This part takes a gearmotor's torque out of a sealed box, through two seals, to a belt pulley in the water. Distances run outward from the inner face of its ball bearing, in mm.

- Coupling: 8 bore, from −36 to −6. The motor's own shaft fills it up to −25. An M4 set screw presses at −11.
- Bearing 608, 8 bore: 0 to 7.
- Two lip seals for a 10 mm shaft: 8 to 15 and 17 to 24. They are fitted last, over the outer end, and must not be cut.
- Pulley: 39 to 68, bore 8 with a flat at 7, slid on by hand.
- Plain sleeve, 6 bore: 68.5 to 82.
- 56 rpm; 3 N m, 6 at peak. If one roller jams, a belt pulls 343 N sideways at 44.5 from the bearing's middle.
- Chlorinated or salted water.
- 8,000 a year.

The order of assembly sets the steps. The seals slide over the outer end, so everything out there must be thinner than their 10 mm land. The pulley's seat is 8 mm and the journal 5.9, and a 3.5 mm long cone lifts the lips onto the land. The land's inner end is also the shoulder for the bearing.

Stainless 316 resists pool water. The shaft is turned, its flats milled, and the bearing and seal diameters ground. One flat takes the set screw, the other the pulley. At 5.9 mm the journal lies just inside the flat's plane, so it stays round in its sleeve.

If a roller jams at peak torque, the belt bends the shaft by 343 × 44.5 × 27.2/71.7 = 5.8 N m. That is 140 MPa at the flatted section; with 85 MPa of torsion it makes about 203 MPa, practically the 205 MPa yield of annealed 316. At rated torque it is half. Stall torque must therefore be limited by the motor's controller.

The model, in FreeCAD:

```python
"""Drive shaft: z = 0 on its inner end, 17 mm inward of the bearing's inner face, and z runs outward.

Places named _Y count from the middle of the machine, 149 mm inward of that face.
"""

import FreeCAD as App
import Part
from FreeCAD import Vector

PULLEY_Y = (188, 217)
SHAFT_D, SHAFT_FLAT, SHAFT_Y, SHAFT_CHAMFER = 8, 7, (132, 231), 0.5
LAND_D, LAND_Y, LAND_CONE, JOURNAL_D = 10, 184, 3.5, 5.9  # the seals' lips pass clear over the flats, and rise onto their land by a cone
SEAL_W = 7
BEARING_Y = 149
COUPLING_SCREW = 10
Z = Vector(0, 0, 1)


def profile(*points):
    """A half section of (radius, z), to be revolved about z."""
    return Part.Face(Part.makePolygon([Vector(r, 0, z) for r, z in [*points, points[0]]]))


def shaft_outline():
    """From the coupling's end: the bearing's seat and shoulder, the seals' land and its cone, the pulley's seat, the journal."""
    r, land, journal, c = SHAFT_D / 2, LAND_D / 2, JOURNAL_D / 2, SHAFT_CHAMFER
    (start, end), shoulder, step = SHAFT_Y, BEARING_Y + SEAL_W, PULLEY_Y[1]
    points = [(r - c, start), (r, start + c), (r, shoulder), (land, shoulder), (land, LAND_Y), (r, LAND_Y + LAND_CONE),
              (r, step - c), (r - c, step), (journal, step), (journal, end - c), (journal - c, end)]
    return [(a, y - start) for a, y in points]


def shaft_flats():
    return [(0, COUPLING_SCREW), (PULLEY_Y[0] - SHAFT_Y[0], SHAFT_Y[1] - SHAFT_Y[0])]


shaft = profile((0, 0), *shaft_outline(), (0, SHAFT_Y[1] - SHAFT_Y[0])).revolve(Vector(0, 0, 0), Z, 360)
for bottom, top in shaft_flats():
    depth = SHAFT_D / 2 - SHAFT_FLAT + SHAFT_D
    shaft = shaft.cut(Part.makeBox(2 * SHAFT_D, depth, top - bottom, Vector(-SHAFT_D, -SHAFT_D, bottom)))

result = shaft
Part.show(result)
```
